Carries the left disc brush of a floor sweeper, and lets it rise and fall.

Datum: the horizontal pivot axis, and the machine's middle plane. All in mm. Places are given with the arm level; at work, with a new brush, it dips 4° to the front.
- Pivot: bush housing with a 44 body and four M6 on 57. Its flange seats at 301 from the middle.
- Brush gearmotor: 60 square, 30 pilot, four M5 on 70. It stands upright with its face 3 below the pivot axis, 138 ahead of it and 264 from the middle, its top leaning outward by 3°.
- The brush's hub begins 13 below that face.
- Lifting stud: 10 spigot, 24 ahead of the pivot and 82 above it. The actuator stalls at 300 N, in a plane 319 from the middle.
- The side cover's inside is at 338.5.
- Brush torque 12 N m at peak; stones and wet dust.
- 150 a year.

The pivot needs an upright plate and the motor a nearly level one, so a single fold makes the arm. It is laser-cut from 6 mm S235 and bent once, with an inner radius of 7. The two M5 holes beside the fold are drilled after bending: their edges lie only 2.2 mm from where the bend starts, and if cut before it they would be pulled oval.

The fold is 3° off square, which gives the brush its lean without wedges. The seat is 72 mm wide, to take the 60 mm motor. Its 6 mm and the 2.75 mm heads of M5 button screws fit in the 13 mm above the brush's hub.

The upright leg lies at 301 to 307 from the middle, beside the motor and inside the cover. It is deep between pivot and seat, where it carries the brush's weight and knocks. A 28 mm wide lever runs up from the pivot to the stud. Where it leaves the leg, a stall bends it with about 10 N m and twists it with 4.5, together about 30 MPa.

Six millimetres also take the M6 threads for the bush housing, so no loose nuts are needed there.

CAD program (FreeCAD, mm):

```python
"""Left brush arm."""

import math

import FreeCAD as App
import Part
from FreeCAD import Vector

CLEAR = {3: 3.4, 4: 4.5, 5: 5.5, 6: 6.6, 8: 9, 10: 11, 12: 13, 16: 17.5}  # clearance holes by thread


def tan(angle):
    return math.tan(math.radians(angle))


def polar(r, angle, centre=(0, 0)):
    return centre[0] + r * math.cos(math.radians(angle)), centre[1] + r * math.sin(math.radians(angle))


def heading(a, b):
    return math.degrees(math.atan2(b[1] - a[1], b[0] - a[0]))


def ring(pcd, count, start=45):
    return [polar(pcd / 2, start + k * 360 / count) for k in range(count)]


PLATE = 6
HUB_D = 44
HUB_PCD = 57
BRUSH_X = 264
BRUSH_CANT = 3
BRUSH_REACH = 138
BRUSH_SEAT = -3
BRUSH_LEG_X = 301
BRUSH_LEVER = (-24, 82)
GEARHEAD_PCD = 70
SPIGOT = 10


def side(x):
    """Sketch plane (y, z), facing +x."""
    return App.Placement(Vector(x, 0, 0), App.Rotation(Vector(1, 1, 1), 120))


def front(y):
    """Sketch plane (x, z), facing -y."""
    return App.Placement(Vector(0, y, 0), App.Rotation(Vector(1, 0, 0), 90))


def contour(points):
    """Face with corners (u, v); a corner (u, v, r) is rounded."""
    corners = []
    for k, (u, v, *r) in enumerate(points):
        here = Vector(u, v, 0)
        if r and r[0]:
            a, b = ((Vector(p[0], p[1], 0) - here).normalize() for p in (points[k - 1], points[(k + 1) % len(points)]))
            half = a.getAngle(b) / 2
            run = r[0] / math.tan(half)
            corners.append((here + a * run, here + (a + b).normalize() * (r[0] / math.sin(half) - r[0]), here + b * run))
        else:
            corners.append((here,))
    edges = []
    for k, corner in enumerate(corners):
        if len(corner) == 3:
            edges.append(Part.Arc(*corner).toShape())
        following = corners[(k + 1) % len(corners)][0]
        if (following - corner[-1]).Length > 1e-6:
            edges.append(Part.LineSegment(corner[-1], following).toShape())
    return Part.Face(Part.Wire(edges))


def slot(a, b, w):
    """Round-ended bar from centre a to centre b."""
    way, r = heading(a, b), w / 2
    p = [Vector(*polar(r, way + turn, end), 0)
         for end, turn in ((a, 90), (a, 180), (a, 270), (b, -90), (b, 0), (b, 90))]
    edges = [Part.Arc(p[0], p[1], p[2]), Part.LineSegment(p[2], p[3]),
             Part.Arc(p[3], p[4], p[5]), Part.LineSegment(p[5], p[0])]
    return Part.Face(Part.Wire([e.toShape() for e in edges]))


def bent(points, t, r):
    """Section of a sheet that lies to the left of the line through points; r is the inner radius."""
    near, far = [], []
    for k, (u, v) in enumerate(points):
        before = heading(*points[max(k - 1, 0):][:2])
        after = heading(*points[k:k + 2]) if k + 1 < len(points) else before
        turn = (after - before + 180) % 360 - 180
        radii = (0, 0) if k in (0, len(points) - 1) else (r + t, r) if turn > 0 else (r, r + t)
        near.append((u, v, radii[0]))
        far.append((*polar(t / math.cos(math.radians(turn / 2)), before + turn / 2 + 90, (u, v)), radii[1]))
    return contour(near + far[::-1])


def pad(plane, face, depth):
    """Extrude a face that is drawn on a plane."""
    return face.extrude(Vector(0, 0, depth)).transformed(plane.toMatrix())


def holes(plane, d, depth, at=((0, 0),)):
    """Cylinders to cut, one at each place."""
    return [Part.makeCylinder(d / 2, depth, Vector(u, v, 0)).transformed(plane.toMatrix()) for u, v in at]


def brush_seat():
    """Top of the arm's seat, on the brush's axis: it leans outward, and the arm dips to the front at work, so that the leading outer edge sweeps."""
    return App.Placement(Vector(BRUSH_X, -BRUSH_REACH, BRUSH_SEAT), App.Rotation(Vector(0, 1, 0), BRUSH_CANT))


leg, x = side(BRUSH_LEG_X), BRUSH_LEG_X
underside = brush_seat() * App.Placement(Vector(0, 0, -PLATE), App.Rotation())
y0, y1, knee = -BRUSH_REACH - 36, -BRUSH_REACH + 36, BRUSH_SEAT - (x - BRUSH_X) * tan(BRUSH_CANT)

part = pad(leg, contour([(y0, 6), (y1, 6), (y1 + 12, 6, 5), (-20, -38, 30), (38, -38, 38), (38, 30, 30), (-50, 62, 30), (y0, 62, 12)]), PLATE)
part = part.multiFuse([
    pad(leg, slot((0, 0), BRUSH_LEVER, 28), PLATE),
    pad(front(y1), bent([(x, 12), (x, knee), polar(74, 180 - BRUSH_CANT, (x, knee))], PLATE, 7), y1 - y0),
]).removeSplitter()

cuts = holes(leg, HUB_D + 0.2, PLATE)
cuts += holes(leg, 6, PLATE, ring(HUB_PCD, 4))
cuts += holes(leg, SPIGOT + 0.2, PLATE, [BRUSH_LEVER])
cuts += holes(underside, 30.2, PLATE)
cuts += holes(underside, CLEAR[5], PLATE, ring(GEARHEAD_PCD, 4))
for hole in cuts:
    part = part.cut(hole)

result = part.removeSplitter()
Part.show(result)
```
